Needed: the element that warms the overload bimetal in each pole of a three-pole, 15 A breaker. It lies in series with the motor, and should give about 1.2 W at 15 A.

Heights are from the breaker's back, sideways sizes from the pole's middle as seen from the door.
- The trip coil's wire, 2.4 mm thick, arrives on the front face at height 21, 7.3 mm to the right.
- The load terminal's strap lies against the rear face, from the middle to 5 mm left. It is flat from height 29 to its end at 39.
- Front and rear contact planes are 3 mm apart.
- The bimetal, 10 mm wide, is fixed to the front face between heights 68.5 and 77, and hangs down in front, joggled to stand 0.8 mm clear of that face. It must carry no current.
- Its adjusting nut reaches up to height 19.
- The chamber is 19 mm wide and ends at height 91.

A 14 kA fault lets through an estimated 600,000 A²s, and the element must survive it. Yearly need: 9,000.

Both connections are low down and the bimetal hangs from the top, so the current has to go up and come back: a hairpin. It is cut by laser from 3 mm nichrome, which fills the space between the contact planes and needs no bend.

The outline is 16 mm wide, but for a lobe at the right leg's foot, and ends at height 77. A 3 mm slit leaves two legs of 6.5 x 3 = 19.5 mm² and a solid crown 8 mm high. The bimetal is welded to that crown, and as it touches nothing else, no current passes along it.

The right leg reaches down to height 20, where the coil's wire is welded on, and stays clear of the nut. On a plain foot the wire's end would overhang the rounded corner, by 0.5 mm at the side and 0.2 mm below. So the foot has a lobe, 3.4 mm wide and rounded about the wire's middle, which leaves at least 0.5 mm of metal all round the wire. The lobe reaches 9 mm to the right, 0.5 mm short of the chamber's wall, and down to height 19.3, still above the nut and well to its right. The left leg stops at 30, just above the strap's bend, and overlaps the strap by 9 mm for brazing.

The current's path is about 94 mm long: 0.00108 x 94 / 19.5 = 5.2 milliohms, or 1.2 W at 15 A. The same section settles the fault: it warms by some 450 K, which nichrome survives.

CAD program (build123d, mm):

```python
"""Breaker heater. X is sideways from the pole's middle, Y the height from the breaker's back, and z = 0 the front face. A hairpin of 19.5 mm2 and 5.2 milliohms, from the trip coil's end on its long leg to the load strap on its short one.
It alone carries the current: the 0.6e6 A2s of a 14 kA fault warm it by 450 K."""

from math import atan2, degrees, dist
from build123d import *

LOAD_LAP_Z = (30, 39)
BIMETAL_Z = (11.5, 77)
HAIRPIN_T, HAIRPIN_W, HAIRPIN_SLIT, HAIRPIN_CROWN, HAIRPIN_FOOT_Z = 3, 16, 3, 8, 20  # the bimetal's heater
COIL_END_AT, COIL_LOBE_W = (7.3, 21), 3.4  # the middle of the trip coil's wire, and the lobe that carries it


def bearing(start, end):
    return degrees(atan2(end[1] - start[1], end[0] - start[0]))


def mid(size, centre=0):
    """The span of that size about a centre."""
    return centre - size / 2, centre + size / 2


def rect(u, v, r=0):
    with BuildSketch() as sketch:
        with Locations((sum(u) / 2, sum(v) / 2)):
            Rectangle(u[1] - u[0], v[1] - v[0])
        if r:
            fillet(sketch.vertices(), r)
    return sketch.sketch


def slot(start, end, width):
    with BuildSketch() as sketch:
        with Locations(((start[0] + end[0]) / 2, (start[1] + end[1]) / 2)):
            SlotCenterToCenter(dist(start, end), width, rotation=bearing(start, end))
    return sketch.sketch


def lay(solid, span, axis, mode):
    """Adds a feature that was grown from z = 0 to the piece in hand, from span[0] toward span[1] along the axis."""
    plane, sense = {"X": (Plane.YZ, 1), "Y": (Plane.XZ, -1), "Z": (Plane.XY, 1)}[axis]
    if (span[1] - span[0]) * sense < 0:
        solid = solid.mirror(Plane.XY)
    add(plane.offset(sense * span[0]).location * solid, mode=mode)


def pad(sketch, span, axis="Z", draft=0, mode=Mode.ADD):
    """Extrudes a sketch over a span; with draft it narrows from the span's start."""
    with BuildPart() as feature:
        extrude(sketch, abs(span[1] - span[0]), dir=(0, 0, 1))
    walls = feature.faces().filter_by(Plane.XY, reverse=True)
    lay(feature.solid().draft(walls, Plane.XY, draft) if draft else feature.part, span, axis, mode)


def cut(sketch, span, axis="Z", draft=0):
    pad(sketch, span, axis, draft, Mode.SUBTRACT)


top, through = BIMETAL_Z[1], (0, HAIRPIN_T)
with BuildPart() as heater:
    pad(rect(mid(HAIRPIN_W), (HAIRPIN_FOOT_Z, top), 1), through)
    pad(slot(COIL_END_AT, (COIL_END_AT[0], COIL_END_AT[1] + COIL_LOBE_W), COIL_LOBE_W), through)  # keeps 0.5 of metal round the wire
    cut(rect((-HAIRPIN_W, 0), (0, LOAD_LAP_Z[0])), through)
    cut(slot((0, 0), (0, top - HAIRPIN_CROWN - HAIRPIN_SLIT / 2), HAIRPIN_SLIT), through)

result = heater.part
```
